An analyzer switches its liquids with four two-way solenoid valves in a row, and this part carries and connects them: the left pair shares a drain, the right pair shares a pressurised feed with a pressure sensor, and the other port of each valve leads to a tube of its own. Each valve has a base of 16 x 26 mm with ports 8 mm apart, sealed by O-rings on a flat face, and two M3 screws 20 mm apart; sensor and tube fittings have M6 threads 12 mm long. It hangs on a 2 mm steel plate with 150 mm of free width, sees water-based liquid at up to 1 bar, must let a technician see trapped air, and is needed 40 times a year.

Seeing air calls for a clear block, and acrylic suits water at 1 bar. It is milled to 116 x 32 x 50 mm from a larger sawn piece, with straight drillings only. The cutter leaves acrylic matt, so the front must then be polished, or trapped air can't be seen.

The valves stand on top at 22 mm pitch, 6 mm between bases. Two 4.2 mm galleries enter from the ends at mid height and stop about 15 mm apart, so drain and feed stay separate without a plug. Drain fitting and pressure sensor close their outer ends; the feed enters from the front between the right pair.

From each valve one 2.5 mm port drops into its gallery. The other meets a drilling from below, where its tube fitting sits.

The thinnest wall that holds pressure is 2.9 mm, from a gallery to the M4 mounting threads in the back. That is more than the gallery's radius of 2.1 mm, so it counts as a thick tube of 5.0 mm outer radius: at 1 bar the bore sees 0.1 x (5.0² + 2.1²) / (5.0² - 2.1²) = 0.14 MPa. Overtightened fittings are the greater danger to acrylic.

The part in CadQuery (millimetres):

```python
"""Manifold."""

import math
import cadquery as cq

UP, DOWN, LEFT, RIGHT, FRONT, BACK = (0, 0, 1), (0, 0, -1), (-1, 0, 0), (1, 0, 0), (0, -1, 0), (0, 1, 0)
PITCH = {3: 0.5, 4: 0.7, 5: 0.8, 6: 1.0}  # ISO coarse threads
CHASSIS_T = 2
MANIFOLD = (116, 32, 50)
VALVE_PITCH = 22
GALLERY_D, GALLERY_Y, OUTLET_Y, VALVE_PORT_D = 4.2, -12, -20, 2.5
SOLENOID_Y = (GALLERY_Y + OUTLET_Y) / 2
SOLENOID_BASE = (16, 26, 8)
SOLENOID_HOLES = 20


def about(middle, size):
    return middle - size / 2, middle + size / 2


def drill(d, depth, at, way):
    """What a twist drill takes out along way: a blind hole that ends in its point."""
    tip = depth + d / 2 / math.tan(math.radians(59))
    hole = (
        cq.Workplane("XZ")
        .polyline([(0, 0), (d / 2, 0), (d / 2, depth), (0, tip)])
        .close()
        .revolve(360, (0, 0, 0), (0, 1, 0))
    )
    return hole.val().moved(cq.Plane(origin=at, normal=way).location)


def thread_depth(d, reach):
    """The tap goes a pitch and a half past the screw's tip."""
    return math.ceil(reach + 1.5 * PITCH[d])


def tapped(body, d, reach, mouths, way, drilled=None):
    """Tapped holes, drawn at the major diameter: blind with the tap drill's hole below."""
    thread = thread_depth(d, reach)
    for at in mouths:
        body = body.cut(cq.Workplane(obj=drill(d - PITCH[d], drilled or thread + 2, at, way)))
        body = body.cut(cq.Workplane(obj=cq.Solid.makeCylinder(d / 2, thread, cq.Vector(*at), cq.Vector(*way))))
    return body


MANIFOLD_XS = [(k - 1.5) * VALVE_PITCH for k in range(4)]
MANIFOLD_SCREWS = [(x, 0, 7) for x in about(0, 2 * VALVE_PITCH)]
SOLENOID_SCREWS = [(x, y, MANIFOLD[2] / 2) for x in MANIFOLD_XS for y in about(SOLENOID_Y, SOLENOID_HOLES)]
# Tube fittings M6 that seal under their heads
MANIFOLD_FITTINGS = [(x, OUTLET_Y, -MANIFOLD[2] / 2) for x in MANIFOLD_XS]
DRAIN_FITTING, FEED_FITTING = (-MANIFOLD[0] / 2, GALLERY_Y, 0), (VALVE_PITCH, -MANIFOLD[1], 0)
PRESSURE_SENSOR = (MANIFOLD[0] / 2, GALLERY_Y, 0)


def make_manifold():
    """Each valve has its seat in itself, and joins a port from a gallery to one that leads to the fitting below. The left pair of valves
    opens into the left gallery, which drains; the right gallery is fed from the front, and supplies the right pair."""
    manifold = cq.Workplane("XY").box(*MANIFOLD).translate((0, -MANIFOLD[1] / 2, 0))
    ports = (
        cq.Workplane("XY", origin=(0, 0, MANIFOLD[2] / 2))
        .pushPoints([(x, y) for x in MANIFOLD_XS for y in (GALLERY_Y, OUTLET_Y)])
        .circle(VALVE_PORT_D / 2)
        .extrude(-MANIFOLD[2] / 2)
    )
    feed = cq.Workplane("XZ", origin=FEED_FITTING).circle(2 / 2).extrude(-(MANIFOLD[1] + GALLERY_Y))
    manifold = manifold.cut(ports).cut(feed)

    for at, way in ((DRAIN_FITTING, RIGHT), (PRESSURE_SENSOR, LEFT)):
        gallery = drill(GALLERY_D, (MANIFOLD[0] - VALVE_PITCH) / 2 + 2, at, way)
        manifold = manifold.cut(cq.Workplane(obj=gallery))

    manifold = tapped(manifold, 3, 16 - SOLENOID_BASE[2], SOLENOID_SCREWS, DOWN)
    manifold = tapped(manifold, 6, 12, MANIFOLD_FITTINGS, UP, drilled=MANIFOLD[2] / 2)  # the tap drill goes on to meet the port
    manifold = tapped(manifold, 4, 12 - CHASSIS_T, MANIFOLD_SCREWS, FRONT)
    manifold = tapped(manifold, 6, 12, [DRAIN_FITTING], RIGHT)
    manifold = tapped(manifold, 6, 12, [FEED_FITTING], BACK)
    manifold = tapped(manifold, 6, 12, [PRESSURE_SENSOR], LEFT)
    return manifold


result = make_manifold()
```
